In a robot's water cannon the water leaves a swivel sideways and must turn by 90° into the nozzle. Design the bend between them.

- Datum: the point where the swivel's axis and the jet's axis cross at right angles.
- Inlet: the swivel's sleeve ends on its own axis, 80 mm from the datum.
- Outlet: the nozzle's tube begins on the jet's axis, 90 mm from the datum.
- Both neighbours are stainless 304 tubes, 80 mm outside and 68 mm inside where they meet the bend. The sleeve's bore is 60 mm further back and widens to 68 mm over its last 12 mm, spigot included. Each has a centring spigot of 72.8 mm diameter, 2.5 mm long, that reaches into the bend.
- The joints are permanent and watertight.
- 40 L/s at 10 bar, partly dirty water.
- The jet pushes back along its axis with 1.8 kN, and the bend alone carries this to the sleeve.
- Frost, soot and outdoor weather.
- 100 a year.

Flow wants a smooth turn with no step. The bore keeps the neighbours' 68 mm all the way, where 40 L/s runs at 11 m/s. The centreline's radius is 80 mm, the most that fits between the inlet and the jet's axis, and a straight 10 mm follows before the nozzle's tube.

So tight a bend in so thick a wall is hard to make from tube. At 100 a year it is sand-cast in 304 round a core, which also welds to both neighbours. The 6 mm wall is set by casting, not by strength: 10 bar makes only 1 × 34/6 = 5.7 MPa.

The jet's push bends the inlet joint with 1.8 × 80 = 144 N m. The weakest ring there, 80 mm outside and 73 inside, sees 9 MPa.

A raw casting would not line up the nozzle. Both ends are therefore faced, and bored to a register of 73 mm, 3 deep. The spigots centre in these with 0.2 mm of play, and the faces meet before the spigots touch bottom.

CAD program (build123d, mm):

```python
"""Outlet elbow."""

from build123d import *

SIDES = (-1, 1)  # signs that turn a path's direction outward at its start and its end
PIPE_D, PIPE_R = 80, 80
PIPE_BORE = 68
REGISTER_D = 73
REGISTER_L = 3
ELBOW_END = 90
DOWN = (Align.CENTER, Align.CENTER, Align.MAX)


def drill(places, d, depth):
    """Holes that go in against each place's z."""
    with Locations(*places):
        Cylinder(d / 2, depth, align=DOWN, mode=Mode.SUBTRACT)


def pipe(path, d, wall):
    with BuildPart() as tube:
        with BuildSketch(Plane(path @ 0, z_dir=path % 0)):
            Circle(d / 2)
            Circle(d / 2 - wall, mode=Mode.SUBTRACT)
        sweep(path=path)
    return tube.part


def mouth_of(path, end):
    """The place at a path's start (0) or end (1); its z points out."""
    return Plane(path @ end, z_dir=(path % end) * SIDES[end]).location


def elbow(path, *registers):
    """A cast bend of the waterway, with registers in these ends."""
    tube = pipe(path, PIPE_D, (PIPE_D - PIPE_BORE) / 2)
    with BuildPart() as bend:
        add(tube)
        drill([mouth_of(path, end) for end in registers], REGISTER_D, REGISTER_L)
    return bend.part


def outlet_path():
    with BuildLine() as path:
        TangentArc((-PIPE_R, 0, 0), (0, 0, PIPE_R), tangent=(1, 0, 0))
        Line((0, 0, PIPE_R), (0, 0, ELBOW_END))
    return path.wire()


result = elbow(outlet_path(), 0, 1)
```
